Each gripper needs a place for its type and pressure rating, on the front of its steel housing.

- The free flat area lies between two screw holes whose edges are 28.7 mm apart. It is 7.8 mm high, between a row of recesses below and a plastic bracket above.
- The holes take M3 screws for side mounting. Their heads, 5.5 mm across, can stand on this face and leave 26.5 mm between them.
- The surface is phosphated steel, wiped clean before fitting.
- It must stay on at 5 to 90 °C and stand greasy fingers and wiping.
- It must not add noticeable thickness, since parts pass close by.
- It is applied by hand.
- Need: 6,000 a year.

A self-adhesive film does this without screws or engraving. PET stands the grease and the temperature, and at 0.2 mm it adds almost nothing to the front.

The outline is 24 x 6 mm. Set in the middle of the free area, it leaves 2.35 mm to each screw hole, 1.25 mm to each screw head and 0.9 mm above and below. An outline of 26 x 7 mm would leave only 0.25 mm to each head and 0.4 mm above and below. That is too little for placing by hand: a label set slightly off would lie under a head or the bracket, or hang over a recess. The ends are full half-rounds, because a square corner is where a label begins to peel when wiped. A steel-rule die cuts this simple outline cheaply.

The model, in CadQuery:

```python
"""Label. Self-adhesive film, left blank."""

import cadquery as cq

LABEL_L = 24
LABEL_H = 6
LABEL_T = 0.2

label = cq.Workplane("XY").slot2D(LABEL_L, LABEL_H).extrude(LABEL_T)

result = label
```
